Two 6808 bearings let a robot's upper arm twist about a fixed spigot. This part holds the lower bearing on the spigot and draws the pair together, so that they run without play.

Use the shoulder's centre as datum, z up. The lower bearing's inner ring, 40 mm inside and 44.5 outside, ends at z -60.5; the spigot ends at -60.3. The spigot has four holes for 2.9 mm tapping screws on a 33 mm circle, at 45 degrees to x and y.

Through the middle pass a 20 mm motor horn, a 16 mm square bar that floats 0.7 mm each way, and a slider, 26 along x by 16, that also floats 0.7 along x. A bundle of leads runs through the spigot at x ±7, y -20 to -10.5. The motor's case starts at z -68 and turns relative to this part.

The arm can bend the joint with 15 N m, when the shoulder's lift drive pushes the hand sideways. Ten needed yearly.

The part is a clamping washer with an odd hole. A resin print would give its shape in one step, but is too weak here, as the load below shows. Laser-cut it from 3 mm sheet of aluminium 6082-T6 instead, and file the lead-in on its lower edge. Round the edges of the leads' slot too, as sharp metal would cut their insulation when the arm twists.

It is 44 mm across. That covers all but the outermost 0.25 mm of the bearing's inner ring, which ends at 44.5, and stays off the outer ring that turns against it.

The spigot stops 0.2 mm short of the ring's face. The hub therefore touches the ring first, and its four screws draw the bearings together. Bending can load one edge with about 15 / 0.042 = 360 N, 4.5 mm outside the screw circle.

That bends the hub at the screws with 360 x 4.5 = 1620 N mm. Even if a whole quarter of it shares the load, 22.7 mm wide beside the screw hole and 3 thick, the stress is 1620 / (22.7 x 3² / 6) = 48 MPa. Printed resin breaks at about 50 and creeps at far less, so a resin hub has no margin. Midway between two screws, at the slider's end, it is worse: the load lies 9.3 mm outside the line through both screws, where only 14.3 mm of width is left beside holes and opening, and the stress is 360 x 9.3 / (14.3 x 3² / 6) = 156 MPa. The hub is therefore of aluminium 6082-T6, which yields at about 250 MPa and so bears this too, 250 / 156 = 1.6 times over.

It is 3 mm thick. With 2.4 mm screw heads it reaches z -65.9, 2.1 mm clear of the motor's case.

The opening joins four outlines: a 22 mm circle for the horn, an 18 mm square for the bar, 28.4 x 16.6 mm for the slider, and the slot for the leads. The slot leaves about 1.5 mm of rim at its outer corners.

CAD program (CadQuery, mm):

```python
"""Twist hub, of aluminium 6082-T6 sheet: printed resin would break under the arm's bending."""

import cadquery as cq

PLAY = 0.3
LEAD_IN = 0.5
CLEAR = {2: 2.3, 2.2: 2.5, 2.9: 3.2, 3: 3.4, 3.5: 3.9, 4: 4.5, 4.2: 4.6, 6: 6.6, 8: 8.4}
TWIST_HORN_D = 20
TWIST_SEATS = (-51, -60.5)
HUB_T = 3
HUB_SCREW_PCD = 33
BAR = (16, 5)
SLIDER = (26, 16, 12)
TWIST_FLOAT = 0.7
LOOM_SLOT = (7, -20, -10.5)


def oblong(u0, u1, v0, v1, r):
    """A block through the hub's thickness, with rounded upright edges."""
    return (
        cq.Workplane("XY", origin=((u0 + u1) / 2, (v0 + v1) / 2, TWIST_SEATS[1] - HUB_T))
        .rect(u1 - u0, v1 - v0)
        .extrude(HUB_T)
        .edges("|Z")
        .fillet(r)
    )


def loom_slot():
    """The loom's way through the twist joint, wide enough for its plugs."""
    half, far, near = LOOM_SLOT
    return oblong(-half, half, far, near, 3)


def make_twist_hub():
    top, (long, wide, _), bar = TWIST_SEATS[1], SLIDER, BAR[0] / 2 + TWIST_FLOAT + PLAY
    base = cq.Workplane("XY", origin=(0, 0, top - HUB_T))
    # draws the lower bearing's inner ring up
    hub = base.circle(44 / 2).extrude(HUB_T).faces("<Z").edges().chamfer(LEAD_IN)
    return (
        hub.cut(base.circle((TWIST_HORN_D + 2) / 2).extrude(HUB_T))
        .cut(oblong(-long / 2 - 1.2, long / 2 + 1.2, -wide / 2 - PLAY, wide / 2 + PLAY, 1))
        .cut(oblong(-bar, bar, -bar, bar, 0.5))
        .cut(loom_slot())
        .cut(base.polarArray(HUB_SCREW_PCD / 2, 45, 360, 4).circle(CLEAR[2.9] / 2).extrude(HUB_T))
    )


result = make_twist_hub()
```
